Under the deck of a mobile robot runs an open slot through which two safety scanners look out. A screen at the back of the slot must hide the inside and keep hands out without blocking their view. Two identical screens close it, each covering one long side and one end.

Datum: the robot's centre, z from the floor. For the screen on the -y and +x sides:

- It stands on a ledge at z 220, whose central opening is 780 x 330 mm. The deck's underside is at z 288, and the deck must rest on its own posts.
- The scanners, 60 mm square, stand at x 420, y 268 and at x -420, y -268. Each sees 270°, so the lines x = 420 and y = -268 must stay free.
- The ledge is cut away for them beyond x 350, y 190 and beyond x -350, y -190.
- Posts inside reach x 382.5.
- No load but a leaning hand; 200 a year.

The scanners' outermost rays run parallel to the robot's sides, so the screen has to stay just inside two straight lines. An L-shaped strip does that: 1.5 mm DC01, laser-cut and bent once to an inside radius of 1.5 mm.

Its outer faces lie at x 405 and y -255, which leaves 15 and 13 mm to the two rays. It still stands on solid ledge all along, outside the central opening and clear of the posts.

The legs are 785 and 483 mm long, and each stops 2 mm before the ledge's reduced cut-out, so the weld has metal under it to the end. The strip is 67 mm high, 1 mm short of the deck. It closes the view but takes no load when the deck is bolted down.

The bend keeps the strip upright while it is stitched to the ledge.

The scanners set the length of the legs. Legs that stop 10 mm before cut-outs at x -350 and y 190 end 50 mm short of one scanner's body and 58 mm short of the other's, and a hand fits through. So the ledge's designer is asked to begin the cut-outs at x 382, y 230 and at x -382, y -230, 8 mm off the scanners, and the legs run on to x -380 and y 228. They end 10 mm from the scanners' bodies and at most 18 mm from the round windows above them, too little for a hand, and still keep clear of both rays. The strip is made only once the ledge is changed: over cut-outs at x -350 and y 190, the last 30 and 38 mm of its legs would have no metal under them.

The part in CadQuery (millimetres):

```python
"""Slot wall."""

import cadquery as cq

BASE_L = 950
BASE_W = 650
SKIN = 1.5
LEDGE_Z = 220
NECK_INSET, SCANNER_NOTCH = 70, (382, 230)  # the ledge's cut-outs begin 8 off the scanners, as asked of its designer
DECK_Z = 298
DECK_T = 10
UNDER_DECK = DECK_Z - DECK_T

HALF_L, HALF_W = BASE_L / 2, BASE_W / 2
START_X, END_Y = -SCANNER_NOTCH[0] + 2, SCANNER_NOTCH[1] - 2
CORNER_X, CORNER_Y = HALF_L - NECK_INSET, NECK_INSET - HALF_W
BEND_R = 2 * SKIN  # outside radius; the inside radius is SKIN

result = (
    cq.Workplane("XY", origin=(0, 0, LEDGE_Z))
    .moveTo(START_X, CORNER_Y)
    .lineTo(CORNER_X - BEND_R, CORNER_Y)
    .tangentArcPoint((CORNER_X, CORNER_Y + BEND_R), relative=False)
    .lineTo(CORNER_X, END_Y)
    .lineTo(CORNER_X - SKIN, END_Y)
    .lineTo(CORNER_X - SKIN, CORNER_Y + BEND_R)
    .tangentArcPoint((CORNER_X - BEND_R, CORNER_Y + SKIN), relative=False)
    .lineTo(START_X, CORNER_Y + SKIN)
    .close()
    .extrude(UNDER_DECK - LEDGE_Z - 1)
)
```
